Each end of a gantry's two rails needs a closure that stops the gantry and keeps two loose-ended guide rods from walking out; that makes 1,200 a year. Measured from the middle of the rail's underside, the aluminium rail is 88 mm wide and 45 mm high, its top sunk to 38 mm over the middle 58 mm. It has M5 threads in its end at 35 mm to each side and 9 mm up. The 10 mm rods are centred 42 mm to each side and 36 mm up. A rubber buffer, 12 mm across with an M4 stud 5 mm long, must face the gantry on the centre line, 46 mm up. A stalled drive pushes on it with 540 N, away from the rail. The surroundings are dusty and dry.

The buffer sits over the rail's sunken middle and the screws near its foot, so the push tries to peel the plate off. Across the screw line the moment is 540 x 37 = 20 N·m. A 4 mm plate, 77 mm wide without its holes, sees 97 MPa there; 2 mm would see 390 MPa and bend for good. Prying about the lower edge, each screw pulls 540 x 46 / 9 / 2 = 1.4 kN, which an M5 carries.

The outline follows the rail's 88 x 45 mm end and covers most of each rod's face. In the middle it rises to 53 mm, which backs the whole of the buffer. Four millimetres is also enough for the M4 thread, so no nut is needed.

The plate is flat S235, laser-cut with 5.5 mm screw holes, tapped once and zinc-plated.

The model, in OpenSCAD:

```openscad
// Rail end plate, lying flat: y is the height above the rail's underside, and z = 0 bears on the rail's end.

$fn = 96;

RAIL_W = 88;
RAIL_H = 45;
RAIL_PORT = [35, 9];                // screws of the end plates
END_PLATE = 4;
END_PLATE_H = 53;
BUFFER_Z = 46;
CLEAR_5 = 5.5;
CORNER_R = 2;
eps = 0.01;


module bore(d, depth) {
    translate([0, 0, -eps])
        cylinder(d = d, h = depth + 2 * eps);
}


// Rounds the outer and inner corners of an outline.
module rounded(r) {
    offset(r = r) offset(r = -2 * r) offset(delta = r)
        children();
}


// An outline that is symmetric about its upright axis, from its right half.
function both_sides(half) = concat(
    half,
    [for (i = [len(half) - 1 : -1 : 0]) [-half[i][0], half[i][1]]]
);


difference() {
    linear_extrude(height = END_PLATE)
        rounded(CORNER_R)
            polygon(both_sides([
                [RAIL_W / 2, 0],
                [RAIL_W / 2, RAIL_H],
                [20, RAIL_H],
                [12, END_PLATE_H]
            ]));

    for (k = [-1, 1])
        translate([k * RAIL_PORT[0], RAIL_PORT[1], 0])
            bore(CLEAR_5, END_PLATE);

    translate([0, BUFFER_Z, 0])
        bore(4, END_PLATE);
}
```
